- Tray of a drone's slide-in battery; the owner changes it one-handed, without tools.
- Datum: x = 0 at the craft's tail face, forward; z = 0 on the tops of its two rails.
- Bay: 27.8 wide, roof at z = 10.7. Rails: inner faces at y = ±11.4. Stops at x = 48.7.
- Tail sill: top at z = -1.35, inner face at x = 1.1, free for a catch.
- From x = 8.7 forward, a video board lies below z = -1.65.
- Cell: 40 x 25 x 7.5, on a 0.25 liner; it may swell 0.7. A protection board, 4.2 high, stands at its front, near the top.
- Plug: 6.2 x 3.4, through the front wall, centre z = 7.55.
- A lid closes the tray at z = 9.55 and has a finger lip at the tail. Its apron, from x = 2.3 to 3.4, reaches down to the liner and keeps the cell forward.
- Release under 10 N; must hold in a 1 m drop. 30,000 a year.

One-handed release suggests a pinch between the lid's lip and a tab below it, so I make the latch part of the tray's floor. ABS bends well enough, and no spring or extra piece is needed.

The latch is a leaf, 17 x 1.3 mm, with a barb that catches the sill by 0.75 mm. It turns up at the tail and ends in a thumb tab, 4.6 mm out. With the thumb about 16 mm from the root and the barb at 12.5, freeing it takes 5 to 6 N and bends the root to some 20 MPa. The liner lies 1 mm above the leaf, so the cell stays out of its way. Whether the barb holds in a drop is to be tested.

The tray is 27.4 mm wide with 1 mm walls. Rebates, 2.4 x 1.3 mm, run on the rails and prevent it from going in upside down. A low wall stops the cell short of the plug and lets the protection board pass over it. The mould needs no slide.

The part in CadQuery (millimetres):

```python
"""Battery case. The craft's tail face is at x = -28.2 here, and the tops of the rails are at z = 19.45."""

import math
import cadquery as cq

WALL = 1.0
DRAFT = 0.7
SHUT_OFF = 3  # the lean of edges along which the halves of a mould shut on each other
RIB = 1.1
INSIDE_R, ROOT_R = 0.5, 0.4  # between walls, and at the roots of ribs
TAIL = -28.2
CELL = (40, 25, 7.5)
PACK_X = (TAIL, 20.5)
PACK_Y = 13.7
PACK_Z = (18.2, 30)
PACK_WALL = 1.0
REBATE_Y, REBATE_H, PACK_LEAD_IN = 11.3, 1.3, 0.5  # it runs on two rebates, which also key it
GRIP_R = 1.8
BEAD_W = 0.9
CELL_RIB_Y = 3.6
CELL_STOP_Z = 24
CELL_PLAY = 0.35
APRON_X = -25.9
LATCH_TAB, LATCH_TAB_Z, LATCH_TAB_T, LATCH_BEAD = 4.6, 25.7, 1.2, 0.5
LATCH_W, LATCH_T, LATCH_ROOT, LATCH_SLOT = 17, 1.3, -14, 1.0
BARB_W = 9
BARB_H = 0.85
BARB_L = 2.8
LATCH_MARGIN = 0.5
POWER_PLUG = (7.3, 6.2, 3.4)
POWER_Z = 27.0
FAR = 80
PACK_FLOOR = PACK_Z[0] + PACK_WALL
LID_Z = PACK_Z[1] - PACK_WALL
REBATE_Z = PACK_Z[0] + REBATE_H
LINER_Z = REBATE_Z + PACK_WALL
CELL_X, BARB_X = APRON_X + RIB, TAIL + WALL + 0.1 + LATCH_MARGIN


def block(plan, wide, narrow, radius=0, lean=DRAFT):
    """The rectangle (x0, x1, y0, y1) at height wide, drafted in toward height narrow."""
    x0, x1, y0, y1 = plan
    sketch = cq.Sketch().rect(x1 - x0, y1 - y0)
    if radius:
        sketch = sketch.vertices().fillet(radius)
    return (
        cq.Workplane("XY", origin=((x0 + x1) / 2, (y0 + y1) / 2, wide))
        .placeSketch(sketch)
        .extrude(narrow - wide, taper=lean)
    )


def flare(plan, sill):
    """An opening with the given plan at its sill, which widens up to the lid."""
    x0, x1, y0, y1 = plan
    grow = (LID_Z - sill) * math.tan(math.radians(SHUT_OFF))
    return block((x0 - grow, x1 + grow, y0 - grow, y1 + grow), LID_Z, sill, lean=SHUT_OFF)


def across(profile, y0=-FAR, y1=FAR):
    """A side view (x, z), extruded from y0 to y1."""
    return cq.Workplane("XZ", origin=(0, y1, 0)).polyline(profile).close().extrude(y1 - y0)


def pack_lead_in(z, way, y0=-FAR, y1=FAR):
    """The ramp that takes the pack's nose over the rails and the tail sill."""
    return across([(PACK_X[1] - 2 * PACK_LEAD_IN, z), (PACK_X[1], z), (PACK_X[1], z + way * PACK_LEAD_IN)], y0, y1)


def rebates():
    """Along both lower edges, for the two rails; they flare at the nose."""
    bottom, back = PACK_Z[0] - 0.1, PACK_X[1] - 12 * PACK_LEAD_IN
    nose_flare = (
        cq.Workplane("XY", origin=(0, 0, bottom))
        .polyline([
            (back, REBATE_Y + 2 * PACK_LEAD_IN),
            (PACK_X[1], REBATE_Y - PACK_LEAD_IN),
            (PACK_X[1], PACK_Y + 1),
            (back, PACK_Y + 1),
        ])
        .close()
        .extrude(REBATE_Z - bottom, taper=DRAFT)
    )
    return (
        block((TAIL - 1, PACK_X[1], REBATE_Y, PACK_Y + 1), bottom, REBATE_Z)
        .union(nose_flare)
        .union(pack_lead_in(REBATE_Z, 1, REBATE_Y, PACK_Y + 1))
        .mirror("XZ", union=True)
    )


def latch_room(bottom):
    """The opening in the case's floor and end wall in which the latch stands."""
    half = LATCH_W / 2 + LATCH_SLOT
    plan = (TAIL - LATCH_TAB - 1, LATCH_ROOT, -half, half)
    return block(plan, LATCH_TAB_Z, bottom).union(flare(plan, LATCH_TAB_Z))


def latch():
    """A leaf in the floor with the barb under it. It turns up at the tail and ends in a thumb tab under the lid's lip."""
    end, top, leaf = TAIL - LATCH_TAB, LATCH_TAB_Z + LATCH_TAB_T, PACK_Z[0] + LATCH_T
    side = [
        (LATCH_ROOT + RIB / 2, PACK_Z[0]),
        (TAIL + 0.1, PACK_Z[0]),
        (TAIL, LATCH_TAB_Z),
        (end + BEAD_W + LATCH_BEAD, LATCH_TAB_Z),
        (end + BEAD_W, LATCH_TAB_Z - LATCH_BEAD),
        (end, LATCH_TAB_Z - LATCH_BEAD),
        (end, top),
        (TAIL + LATCH_TAB_T, top),
        (TAIL + LATCH_TAB_T + 0.1, leaf),
        (LATCH_ROOT - 0.1, leaf),
        (LATCH_ROOT - 0.1, LINER_Z),
        (LATCH_ROOT + RIB / 2, LINER_Z),
    ]
    part = across(side)
    for corner, radius in ((1, 0.8), (2, 0.4), (7, 0.8), (8, 0.4), (9, INSIDE_R)):
        x, z = side[corner]
        part = part.edges(cq.selectors.NearestToPointSelector((x, 0, z))).fillet(radius)
    grip = block((end, LATCH_ROOT + 2 * GRIP_R + RIB, -LATCH_W / 2, LATCH_W / 2), top, PACK_Z[0], GRIP_R)
    barb = across(
        [
            (BARB_X, PACK_Z[0]),
            (BARB_X, PACK_Z[0] - BARB_H),
            (BARB_X + 0.5, PACK_Z[0] - BARB_H),
            (BARB_X + BARB_L, PACK_Z[0]),
        ],
        -BARB_W / 2,
        BARB_W / 2,
    )
    return part.intersect(grip).union(barb)


def power_notch():
    half, sill = POWER_PLUG[1] / 2 + 0.05, POWER_Z - POWER_PLUG[2] / 2
    return flare((PACK_X[1] - 2, PACK_X[1] + 0.3, -half, half), sill)


def pocket(plan, floor, radius=0):
    """A hollow of the case, drafted from its rim, with a rounded floor."""
    return block(plan, LID_Z, floor, radius).faces("<Z").edges().fillet(ROOT_R)


tail, nose, side, corner = PACK_X[0] + PACK_WALL, PACK_X[1] - PACK_WALL, PACK_Y - PACK_WALL, INSIDE_R + 0.2
inner, stop, rib = REBATE_Y - PACK_WALL + 0.1, CELL_X + CELL[0] + CELL_PLAY, RIB - 0.2
lanes = [(-inner, -CELL_RIB_Y - rib / 2), (rib / 2 - CELL_RIB_Y, CELL_RIB_Y - rib / 2), (CELL_RIB_Y + rib / 2, inner)]

case = block((*PACK_X, -PACK_Y, PACK_Y), LID_Z, PACK_Z[0], 1.2)

# The room, parted by the wall that stops the cell short of the plug
case = case.cut(pocket((tail, nose, -side, side), CELL_STOP_Z, corner))
for ends in ((tail, stop), (stop + rib, nose)):
    case = case.cut(pocket((*ends, -side, side), LINER_Z, corner))

# Pockets in its floor leave steps over the rebates and ribs under the liner, the first across the latch's root
hollows = [
    (tail, LATCH_ROOT + 2 * ROOT_R, -inner, inner),
    *((LATCH_ROOT + RIB - 0.1, stop, *lane) for lane in lanes),
    (stop + rib, nose, -inner, inner),
]
for sides in hollows:
    case = case.cut(pocket(sides, PACK_FLOOR))

case = (
    case.cut(latch_room(PACK_Z[0] - 0.1))
    .union(block((LATCH_ROOT - 0.2, LATCH_ROOT + 2 * ROOT_R, -inner - 0.5, inner + 0.5), PACK_Z[0], LINER_Z))
    .union(latch())
    .cut(rebates())
    .cut(pack_lead_in(PACK_Z[0], 1))
    .cut(power_notch())
)

result = case
```
